We need the housing that carries one stub axle of a pipe crawler in the side wall of its body. Measure from the wall's outer face.

- Wall: a 38 mm port, 10.6 mm deep, ending at a lip bored 29 mm. Around it lie a recess for a 38 x 1.5 mm O-ring and four M3 threads on a 50 mm circle.
- Bearing: 15 x 32 x 13 mm, double-row, from 10.5 mm inside to 2.5 mm outside. The wall's lip backs its outer ring.
- Shaft seal: 17 x 30 x 5 mm, from 3.4 to 8.4 mm outside.
- The axle's 44 mm flange starts 9 mm outside. From 1 mm outside, a wheel rim with a 57.4 mm bore turns around everything.

The wheel puts up to 103 N on the axle, 37.5 mm outside the wall; skidding adds 82 N along the axle, at a radius of 65 mm. The place is under sewage, with 1 bar of gas inside. Its fixings must be reachable with the axle fitted. 960 a year.

Everything here is concentric, so I turn it from 6061 aluminium, anodise it and drill four holes.

The body fits the 38 mm port with 0.04 mm of play. Its bearing bore is 0.01 mm under 32 mm and leaves a 3 mm wall. The loads give 103 N x 41.5 mm + 82 N x 65 mm = 9.6 N m about the bearing's middle. On a seat 13 mm long that is 9,600 / (32 x 13² / 6) = 11 MPa, which is little. A web only 0.9 mm thick separates bearing and seal; with the wall's lip it shuts the outer ring in, with 0.1 mm of float.

A flange of 56 x 4 mm covers the O-ring and stays 0.7 mm inside the turning rim. The screw holes are 3.4 mm. On their 50 mm circle, 5.5 mm screw heads begin at a radius of 22.25 mm, just outside the axle's flange, so a straight key reaches them with the axle fitted. A 38 mm boss carries the seal and ends 0.6 mm short of that flange.

The model, in CadQuery:

```python
"""Cartridge. Its screws stand outside the axle's flange, where a straight key reaches them.

z runs outward from the crawler's centre plane; the wall's outer face lies at z = 50.
"""

import math
import cadquery as cq

AXLE_BEARING, AXLE_BEARING_X, AXLE_SEAL, AXLE_SEAL_X = (15, 32, 13), 39.5, (17, 30, 5), 53.4  # double-row bearing 3002
CARTRIDGE_D = 38
CARTRIDGE_FLANGE = (56, 4)
CARTRIDGE_PCD = 50
BODY_W = 100
SNUG = 0.01


def corners(points):
    """A closed (r, z) profile; a third number breaks that corner with a chamfer."""
    out = []
    for before, (r, z, *size), after in zip(points[-1:] + points[:-1], points, points[1:] + points[:1]):
        for other in (before, after) if size else ():
            share = size[0] / math.dist((r, z), other[:2])
            out.append((r + (other[0] - r) * share, z + (other[1] - z) * share))
        if not size:
            out.append((r, z))
    return out


AXLE_SHOULDER, CARTRIDGE_FACE_X = AXLE_BEARING_X + AXLE_BEARING[2], BODY_W / 2 + CARTRIDGE_FLANGE[1]
CARTRIDGE_X, AXLE_SEAT_R, CARTRIDGE_WEB_D = (AXLE_BEARING_X + 0.2, AXLE_SEAL_X + AXLE_SEAL[2]), (AXLE_BEARING[1] - SNUG) / 2, 27.4
CARTRIDGE_PROFILE = [
    (AXLE_SEAT_R, CARTRIDGE_X[0], 0.3), (CARTRIDGE_D / 2 - 0.02, CARTRIDGE_X[0], 0.6), (CARTRIDGE_D / 2 - 0.02, BODY_W / 2), (CARTRIDGE_FLANGE[0] / 2, BODY_W / 2),
    (CARTRIDGE_FLANGE[0] / 2, CARTRIDGE_FACE_X, 0.4), (CARTRIDGE_D / 2, CARTRIDGE_FACE_X), (CARTRIDGE_D / 2, CARTRIDGE_X[1], 0.5), (AXLE_SEAL[1] / 2, CARTRIDGE_X[1], 0.4),
    (AXLE_SEAL[1] / 2, AXLE_SEAL_X), (CARTRIDGE_WEB_D / 2, AXLE_SEAL_X), (CARTRIDGE_WEB_D / 2, AXLE_SHOULDER), (AXLE_SEAT_R, AXLE_SHOULDER)]

cartridge = cq.Workplane("XZ").polyline(corners(CARTRIDGE_PROFILE)).close().revolve(360, (0, 0, 0), (0, 1, 0))
screws = (
    cq.Workplane("XY")
    .workplane(offset=BODY_W / 2)
    .polarArray(CARTRIDGE_PCD / 2, 45, 360, 4)
    .circle(3.4 / 2)
    .extrude(CARTRIDGE_FLANGE[1])
)

result = cartridge.cut(screws)
```
